Please design the piece that holds the wrist end of an air bellows on the back of a glove. x runs to the fingertip, z up from the cloth; all in mm.

The bellows' axis is at z 14. Its first fold begins at x 3. Behind that comes a 9 stem, stiffened by a hose nipple inside, then a collar 11.6 across and 1.6 thick, with its front face at x -0.2. A 6.5 hose comes from the wrist, ends on the nipple at x -5 and may bend only behind x -19.

The bellows pushes back with 20 N and pulls with 9 N. Under the piece lie two layers of 2 mm neoprene, then skin, where nothing hard may stand over 0.5 proud. The next digit's axis passes 20.7 away at x -19. A leaking bellows must come out with this piece still in place. Yearly need: 100,000.

The push acts 14 mm above soft cloth, so the piece must resist tipping: 20 x 14 = 280 N mm. It stands on four 2.8 mm studs in two rows 14 mm apart, which puts 20 N on the lifted row. The studs pass both cloths and are heat-staked in a thin keeper. Nylon suits the staking and is moulded at this volume.

A 3 mm jaw fills the gap between fold and collar, so it takes push on one face and pull on the other. It opens sideways through a 7.6 mm mouth, and the 9 mm stem snaps in and out. Behind it, a 13.6 mm room open to the same side admits the collar.

The rear wall has a closed 7.5 mm eye, so a sideways tug on the hose stops there and does not lever the stem out of the jaw. A 20 mm rim stiffens that wall and still clears the next digit. The foot is hollow, with a 2 mm sole.

The part in FreeCAD (millimetres):

```python
"""Base anchor, drawn with its studs already staked; staked = False gives the shape to mould. Its studs pass the backing and the back panel. The link hose passes a closed eye in the rear wall, which takes its side pull."""

import math
import FreeCAD as App
import Part
from FreeCAD import Vector

CLOTH = 2
AXIS_H = 14
SINK = 0.4
STUD_D, STUD_HOLE, STUD_SPAN, STAKE_D, STAKE_H = 2.8, 3, 6.5, 4.4, 0.6
BASE_ROWS = (-15, -1)
KEEPER_T = 1
KEEPER_SINK = 0.6
ANCHOR_MID = 8  # from the middle of a base anchor's seat to its jaw
FOLD_START = 3
STEM_D = 9
CLIP_W = 2 * FOLD_START
CLIP_WALL = 2
CLIP_LEGS = 13
FOOT_T = 2
ROOT_MOUTH = 7.6
HOOD_D, HOOD_ROOM, HOOD_RIM, HOOD_WALL, HOSE_EYE, ANCHOR_L, JAW_T = 18, 13.6, 20, 1.5, 7.5, 22, 3
DRAFT = math.tan(math.radians(0.6))


def line(a, b):
    return Part.makeLine(a, b)


def arc(a, b, c):
    return Part.Arc(a, b, c).toShape()


def stud_places(rows, x=0):
    return [(x + row, side * STUD_SPAN / 2) for row in rows for side in (-1, 1)]


def arch(d, x, inset):
    """The section of a clip or anchor: a ring round the bellows on two legs."""
    leg = CLIP_LEGS / 2
    centre = Vector(x, 0, AXIS_H)
    corner = Vector(x, leg, AXIS_H - math.sqrt((d / 2)**2 - leg**2))
    # the draft rounds the inner corner between leg and ring
    to_leg = Vector(0, -1, 0)
    to_ring = (centre - corner).normalize()
    between = (to_leg + to_ring).normalize()
    right = [Vector(x, leg - inset, inset)] + [corner + v * inset for v in (to_leg, between, to_ring)]
    left = [Vector(p.x, -p.y, p.z) for p in right]
    return Part.Wire([
        line(left[0], right[0]),
        line(right[0], right[1]),
        arc(right[1], right[2], right[3]),
        arc(right[3], Vector(x, 0, AXIS_H + d / 2 - inset), left[3]),
        arc(left[3], left[2], left[1]),
        line(left[1], left[0]),
    ])


def jaw(d, mouth, x, depth):
    """A seat for a neck of diameter d, open to the thumb side through a flared mouth."""
    r = d / 2
    start = -math.sqrt(r**2 - (mouth / 2)**2)
    lip = [(start, mouth / 2), (-r, mouth / 2), (-r - 7, mouth / 2 + 2)]
    points = [Vector(x, y, AXIS_H + z) for y, z in lip + [(y, -z) for y, z in lip[::-1]]]
    edges = [line(a, b) for a, b in zip(points, points[1:])]
    edges.append(arc(points[-1], Vector(x, r, AXIS_H), points[0]))
    return Part.Face(Part.Wire(edges)).extrude(Vector(-depth, 0, 0))


def keeper_top(layers):
    """Where a keeper's face lies under the sole, with so many layers of cloth squeezed between."""
    return layers * (SINK - CLOTH) + KEEPER_SINK


def studs(rows, layers, staked):
    """As moulded, a stud is longer by what fills the keeper's countersink."""
    r, neck, head, end = STUD_D / 2, STUD_HOLE / 2, STAKE_D / 2, keeper_top(layers) - KEEPER_T
    proud = STAKE_H * ((head**2 + head * neck + neck**2) / (3 * r**2) - 1)
    point = [(end, 0), (end, head), (end + STAKE_H, neck), (end + STAKE_H, r)] if staked else [
        (end - proud, 0), (end - proud, r - 0.3), (end - proud + 0.3, r)]
    outline = [*point, (0, r + 0.05), (FOOT_T / 2, r + 0.05), (FOOT_T / 2, 0), point[0]]
    profile = Part.Face(Part.makePolygon([Vector(radius, 0, z) for z, radius in outline]))
    stud = profile.revolve(Vector(0, 0, 0), Vector(0, 0, 1), 360)
    return [stud.translated(Vector(x, y, 0)) for x, y in stud_places(rows)]


def side_room(x0, x1, reach=HOOD_D):
    """The room in an anchor that takes the bellows' collar from the thumb side."""
    r, draft = HOOD_ROOM / 2, reach / 80
    x = x0 - 1
    top, bottom = Vector(x, 0, AXIS_H + r), Vector(x, 0, AXIS_H - r)
    top_out, bottom_out = Vector(x, -reach, AXIS_H + r + draft), Vector(x, -reach, AXIS_H - r - draft)
    section = Part.Wire([
        arc(bottom, Vector(x, r, AXIS_H), top),
        line(top, top_out),
        line(top_out, bottom_out),
        line(bottom_out, bottom),
    ])
    room = Part.Face(section).extrude(Vector(x1 - x0 + 2, 0, 0))
    plan = [(x0 - draft, -reach), (x1 + draft, -reach), (x1 - draft, reach), (x0 + draft, reach), (x0 - draft, -reach)]
    ends = Part.Face(Part.makePolygon([Vector(px, py, 0) for px, py in plan])).extrude(Vector(0, 0, 2 * AXIS_H))
    return room.common(ends)


def hollow_section(x, inset):
    w = CLIP_LEGS / 2 - CLIP_WALL - inset
    low, high = FOOT_T + inset, AXIS_H - HOOD_ROOM / 2 - CLIP_WALL - inset
    r = 0.6 - inset
    s = r * (1 - math.sqrt(0.5))

    def at(y, z):
        return Vector(x, y, z)

    return Part.Wire([
        line(at(-w + r, low), at(w - r, low)),
        arc(at(w - r, low), at(w - s, low + s), at(w, low + r)),
        line(at(w, low + r), at(w, high - r)),
        arc(at(w, high - r), at(w - s, high - s), at(w - r, high)),
        line(at(w - r, high), at(-w + r, high)),
        arc(at(-w + r, high), at(-w + s, high - s), at(-w, high - r)),
        line(at(-w, high - r), at(-w, low + r)),
        arc(at(-w, low + r), at(-w + s, low + s), at(-w + r, low)),
    ])


def leg_hollow(x0, x1):
    return Part.makeLoft([hollow_section(x0, 0), hollow_section(x1, abs(x1 - x0) * DRAFT)], True, True)


ANCHOR_REAR = CLIP_W / 2 - ANCHOR_L
BASE_ROOM = (ANCHOR_REAR + HOOD_WALL, CLIP_W / 2 - JAW_T)
BASE_HOLLOW = (CLIP_W / 2, CLIP_W / 2 + HOOD_WALL - ANCHOR_L - CLIP_W / 2 * 2 + 1.5)
BASE_HOLLOW = (CLIP_W / 2, CLIP_W / 2 + HOOD_WALL - ANCHOR_L)
staked = True

# the inner corners start with a minute radius, so that both sections have the same edges
body = Part.makeLoft([arch(HOOD_D, ANCHOR_REAR, 0.001), arch(HOOD_D, CLIP_W / 2, ANCHOR_L * DRAFT)], True, True)
rim = Part.makeCone(HOOD_RIM / 2 - 0.1, HOOD_RIM / 2, 1.2, Vector(ANCHOR_REAR + 1.2, 0, AXIS_H), Vector(-1, 0, 0))
solid = body.multiFuse([rim, *studs(BASE_ROWS, 2, staked)]).removeSplitter()

hose_eye = Part.makeCylinder(HOSE_EYE / 2, -ANCHOR_MID - ANCHOR_REAR, Vector(ANCHOR_REAR, 0, AXIS_H), Vector(1, 0, 0))
hollows = [side_room(*BASE_ROOM), leg_hollow(*BASE_HOLLOW), hose_eye, jaw(STEM_D, ROOT_MOUTH, CLIP_W / 2, JAW_T + 1)]
for hollow in hollows:
    solid = solid.cut(hollow)

result = solid.removeSplitter()
Part.show(result)
```
